Two upright rods and a lead screw between them form the tower of a coating head, which rides on a power line. Needed: the piece that ties their upper ends together. Origin on the screw's axis.

- Rods: 8 mm shafts at x ±38 mm, ends tapped M4, 10 mm deep. They must stand parallel, for ball bushes run on them.
- Screw: its top journal turns in a 5 x 16 x 5 ball bearing, whose lower face is 3 mm below the rods' ends.
- A thin retainer under the bearing is held by M3 screws at x ±13 mm.
- When the head closes, the screw pushes the bearing upward with up to 250 N.
- The tower's weight rests on the line, so keep it light.
- 40 a year, used outdoors.

Spacing and squareness of three seats are the whole task, so they are milled from one side in a single clamping. The piece is a 6061 bar of 92 x 22 x 10 mm with rounded corners, black anodised.

Each rod enters a socket of 8.01 mm, 3 mm deep, which sets its place; an M4 screw from above draws it against the floor. The bearing sits in a 16 mm seat, 5 mm deep, flush with the underside. Above it the hole narrows to 12 mm, and this shoulder takes the upward push, so the retainer's screws don't carry it.

The plate is a beam of 76 mm span. At 250 N the moment is 250 x 76 / 4 = 4,750 N mm. Beside the bearing only 6 mm of width runs the full height; counting just that, the stress is 48 MPa, far under the alloy's yield. The M3 threads go right through.

The part in CadQuery (millimetres):

```python
"""Top plate, drawn where it stands in the coating head: the screw's axis is at x = -123, y = 47, and the underside at z = 126."""

import cadquery as cq

LEAD_IN = 0.5
ROD_SEAT = 8.01
CLEAR = {3: 3.4, 4: 4.5, 5: 5.5, 6: 6.6, 8: 9}
TAIL_BEARING = (5, 16, 5)  # 625
TOWER_X = -123
TOWER_Y = 47
ROD_PITCH = 76
TOP_Z = (126, 136)
ROD_SOCKET = 3

# Hole positions, from the screw's axis
RODS = [(x, 0) for x in (-ROD_PITCH / 2, ROD_PITCH / 2)]
DIE_SCREW_AT = (TOWER_X, TOWER_Y, TOP_Z[0])
RETAINER_SCREWS = [(x, 0) for x in (-13, 13)]

plate = (
    cq.Workplane("XY", origin=DIE_SCREW_AT)
    .rect(ROD_PITCH + 2 * 8, 22)
    .extrude(TOP_Z[1] - TOP_Z[0])
    .edges("|Z")
    .fillet(8)
)

# Rod sockets in the underside, with clearance for the M4 screws
plate = (
    plate.faces("<Z")
    .workplane(origin=DIE_SCREW_AT)
    .pushPoints(RODS)
    .cboreHole(CLEAR[4], ROD_SEAT, ROD_SOCKET)
    .faces("<Z")
    .edges(cq.selectors.RadiusNthSelector(0))
    .chamfer(0.3)
)

# Bearing seat
plate = (
    plate.faces("<Z")
    .workplane(origin=DIE_SCREW_AT)
    .cboreHole(12, TAIL_BEARING[1], TAIL_BEARING[2])
    .faces("<Z")
    .edges(cq.selectors.NearestToPointSelector(DIE_SCREW_AT))
    .chamfer(LEAD_IN)
)

# M3 threads for the retainer screws
plate = (
    plate.faces("<Z")
    .workplane(origin=DIE_SCREW_AT)
    .pushPoints(RETAINER_SCREWS)
    .hole(3)
)

result = plate
```
